Sweepings are sucked into a container that staff lift out and tip. Design its body. Datum: the middle of its underside; x to the rear, y to the right.

- It must hold 10 litres below z 177, where the dirt enters.
- It passes a guide opening 181 (x) × 405 (y) mm and must fit only one way round. The opening's front right corner may be cut to suit.
- Height: at most 300 mm.
- Air comes in and goes out through the floor, by polyethylene pipes 55 mm in diameter that are welded in: in at x 18, y 0; out at x 0, y -96.
- A filter, 114 mm in diameter, stands over the outlet and is lifted out upward with a flat lid. The lid is held at y ±167 by inserts that need 5 mm holes. The handle is on the lid, so the full container hangs from these inserts.
- Suction reaches 2.3 kPa. It will be dropped and rinsed.
- 300 a year, with little money for tools.

Welded pipes ask for polyethylene, and so do drops and rinsing. At 300 a year I rotomould it as a closed HDPE body, whose mould is cheap, and cut the openings on a router.

The body is 176 × 400 × 270 mm, which leaves 2.5 mm all round in the guide. One corner is cut off by 26 mm as the key. With 4 mm walls the inside is 168 × 392. Up to z 177, less the two pipes, that holds about 10.5 litres. How far the walls draw in under full suction is to be tested.

The mouth is sized by the filter: 126 mm wide leaves 6 mm on each side of it, and 310 long leaves 2 mm at its end. The rim that remains stiffens the top and carries the lid's two inserts. With 10 litres of sand, 16 kg, and 2 kg for the bin with its lid and filter, each insert bears about 90 N. Whether inserts and rim stand that, and a jerk on the handle, is to be tested too. The edges at top and bottom are rounded 12 mm outside and 8 mm inside, so dirt doesn't lodge in the corners of the floor. Behind the rim, which reaches in 21 mm at the sides and 41 mm at the ends, some dirt stays when the bin is tipped, and has to be shaken or rinsed out.

The model, in CadQuery:

```python
"""Bin."""

from math import sqrt
import cadquery as cq

SIDES = (-1, 1)  # left, right
BIN_KEY = 26
BIN_X = -88
BIN_SIZE = (176, 400, 270)
BIN_WALL = 4
BIN_MOUTH = (126, 310)
BIN_MOUTH_R = 20
BIN_SCREW_Y = 167
RISER_D = 55
FAN_AT = (-88, -96)
SWEEP_X = -128
CHUTE_U = (31, 85)
DUCT_U = sum(CHUTE_U) / 2
DUCT_X = SWEEP_X + DUCT_U
BIN_PORTS = [(RISER_D, (DUCT_X - BIN_X, 0)), (RISER_D, (FAN_AT[0] - BIN_X, FAN_AT[1]))]


def drill(d, spots, depth=12):
    """Pins for holes, reaching depth to both sides of each spot."""
    return cq.Workplane("XY").pushPoints(spots).circle(d / 2).extrude(depth, both=True)


def bin_plan(inset=0.0):
    """One corner is cut off as a key.."""
    x, y = BIN_SIZE[0] / 2 - inset, BIN_SIZE[1] / 2 - inset
    key = BIN_KEY - (2 - sqrt(2)) * inset
    return [(-x, -y), (x, -y), (x, y), (key - x, y), (-x, y - key)]


def bin_body(inset=0.0):
    return (  # ten litres below z 177, where the dirt enters
        cq.Workplane("XY", origin=(0, 0, inset))
        .polyline(bin_plan(inset))
        .close()
        .extrude(BIN_SIZE[2] - 2 * inset)
        .edges("|Z")
        .fillet(16 - inset)
        .faces("|Z")
        .edges()
        .fillet(12 - inset)
    )


mouth = (
    cq.Workplane("XY", origin=(0, 0, BIN_SIZE[2]))
    .rect(*BIN_MOUTH)
    .extrude(-2 * BIN_WALL)
    .edges("|Z")
    .fillet(BIN_MOUTH_R)
)

dust_bin = bin_body().cut(bin_body(BIN_WALL)).cut(mouth)
dust_bin = dust_bin.cut(drill(5, [(0, s * BIN_SCREW_Y, BIN_SIZE[2]) for s in SIDES]))
for d, spot in BIN_PORTS:
    dust_bin = dust_bin.cut(drill(d, [spot]))

result = dust_bin
```
